Each pole of an earthing switch has a steel lug that carries its pair of blades. This part joins the lug to the common shaft.

The shaft is 30 mm bright steel bar. The lug is 28 mm wide and 10 mm thick, square to the shaft; its foot will be cut to fit your outside. Taking the lug's mid-plane as datum, a flat for the earth braid begins 34 mm along the shaft on one side. On the last pole to that side, a stop cam with a 42 mm hub is welded to the shaft, and begins at 22 mm. A spacer ring covers the cam's other face, so its weld has to lie on the side of your part.

The joint has to pass 20 kA for one second from lug to shaft, and to hold 40 N m from the handle should a blade stick. It is permanent, and the shaft is zinc plated afterwards. Quantity: 6,000 a year, three per switch.

A lug welded straight to the shaft would have only its own 10 mm foot to hold it. The current has to pass that foot either way, but a sleeve gives two full rings of weld on the shaft, with the lug's weld kept apart from both.

It is turned from S235 tube: 36 mm outside, bored to 30.2 mm so that it slides along the bar, with 1 mm chamfers at the ends. The length of 36 mm leaves 13 mm on either side of the lug, and stays 16 mm short of the braid's flat. From the stop cam it stays only 4 mm, too little for a weld each. There one run fills the gap, 4 mm wide and 3 mm deep, and joins sleeve, cam and shaft. It is laid before the lug and the cam's shoes go on, which would be in the torch's way.

The current enters the sleeve round the lug's foot, through 84 mm of its 2.9 mm wall. That is 244 mm², so 20 kA make 82 A/mm². The lug itself, at 280 mm², sees 71, so the sleeve's wall beside the foot is the hot spot, and most of all on the side where the shaft leads to the braid. A short-time current test has to show that it stands the second; 40 mm outside would bring the 82 down to 50. Farther from the foot each way has a ring of 302 mm², which would see 66 even if it took all 20 kA. 40 N m are only 2.7 kN at the shaft's surface, little for two rings of weld 94 mm long.

The model, in CadQuery:

```python
"""Blade sleeve. One end lies on z = 0, and the lug's mid-plane at z = 18."""

import cadquery as cq

SHAFT_D = 30
WELD_BORE = SHAFT_D + 0.2
EARTH_SLEEVE_D = 36


def ring(outside, inside, length, lead=0.3):
    return (
        cq.Workplane("XY")
        .circle(outside / 2)
        .extrude(length)
        .faces("<Z or >Z")
        .edges()
        .chamfer(lead)
        .cut(cq.Workplane("XY").circle(inside / 2).extrude(length))
    )


def make_blade_sleeve():
    return ring(EARTH_SLEEVE_D, WELD_BORE, 36, lead=1)


result = make_blade_sleeve()
```
